A curved dough board lifts out of its machine for washing. This piece is its leg: it is welded under the board's carrier and drops into a square socket.

Measure from the socket's floor, on its axis. The socket is 35.7 mm square inside and its mouth is at 61.5 mm. An M8 wing screw at 38.5 mm presses on the leg's left side. Four screw heads, 9.5 mm across and 2.75 high, stand on the floor, 9 mm off the axis each way. The carrier is stainless plate, rolled to a radius of 387 mm, with its bulging side down. It crosses the axis at 109.2 mm, sloping at 40 degrees and rising toward the back. At its lowest the blade passes about 10 mm above the board.

Dough, board and the pull of the blade together put about 12 N m on the leg at the socket's mouth. The cook lifts it out with wet, floury hands, so it must slide freely. It goes in the sink every day. One per machine, 400 a year.

The leg must fit a 35.7 mm socket loosely enough to lift out by hand, and stock square tube of 34.9 mm does so with 0.8 mm of play. The wing screw takes that up from left to right. From front to back it holds by friction alone, so the leg can lean by 0.8 mm in 61.5 mm, or 0.7 degrees, and the board's ends shift by up to 4 mm. Board and dough lean it forward before the screw is tightened, and the blade pulls the same way, so it settles there, and the blade still clears the board by about 6 mm. Stainless 304 suits the sink and welds to the carrier.

Strength doesn't settle the wall: 12 N m on this tube with a 3 mm wall gives only 3.5 N/mm². The 3 mm are there for the point of the wing screw, which would soon dent thin tube, and for a sound weld.

The lower end is cut square and stands on the socket's floor, so the board's height needs no setting. The tube is 28.9 mm wide inside and goes round the four screw heads. The upper end is mitred at 40 degrees, 109.2 mm up on the axis, with the longer side at the back. The carrier's curve leaves under 0.7 mm between a flat mitre and the plate at front and back, and the weld fills that. So two saw cuts make the part, with no shaped end.

The model, in CadQuery:

```python
"""Board stub, the dough board's leg. It stands on the socket's floor, at z = 0, and x points to the back. It lifts out with the board at the left end of its travel, with the blade's arm pushed aside and the wing screw slack."""

import math

import cadquery as cq

G20 = 0.91
G11 = 3.04
PLATE = 4.76
PLATE_6 = 6.35
STAND_TOP = 540
ANGLE, ANGLE_WALL = 34.925, 3.175
BOX_Z = STAND_TOP - ANGLE + ANGLE_WALL
BASE_Z = BOX_Z + G20 + PLATE_6  # top of the base plate
BOARD_CENTRE = (-400, 1092)
BOARD_R = 370
BOARD_T = 12


def tube(w, h, wall, length):
    """A rectangular tube, upright on z = 0."""
    outer = cq.Workplane("XY").rect(w, h).extrude(length).edges("|Z").fillet(2 * wall)
    inner = cq.Workplane("XY").rect(w - 2 * wall, h - 2 * wall).extrude(length).edges("|Z").fillet(wall)
    return outer.cut(inner)


UPRIGHT_ANGLE, CARRIER_T = 40, PLATE
UPRIGHT_TOP_Z = BOARD_CENTRE[1] - (BOARD_R + BOARD_T + CARRIER_T) * math.cos(math.radians(UPRIGHT_ANGLE))
TRAVERSE_Z = BASE_Z + 60
CARRIAGE = (114.3, 100, 38.1)
YOKE = 88.9
BOARD_STUB, BOARD_STUB_WALL = 34.925, 3
YOKE_Z = TRAVERSE_Z + CARRIAGE[2] / 2
FOOT_Z = YOKE_Z + YOKE
UPRIGHT_Z = FOOT_Z + G11

long = UPRIGHT_TOP_Z - UPRIGHT_Z
above = (
    cq.Workplane("XY", origin=(0, 0, long))
    .transformed(rotate=(0, -UPRIGHT_ANGLE, 0))
    .rect(4 * BOARD_STUB, 4 * BOARD_STUB)
    .extrude(2 * BOARD_STUB)
)

result = tube(BOARD_STUB, BOARD_STUB, BOARD_STUB_WALL, long + BOARD_STUB).cut(above)
```
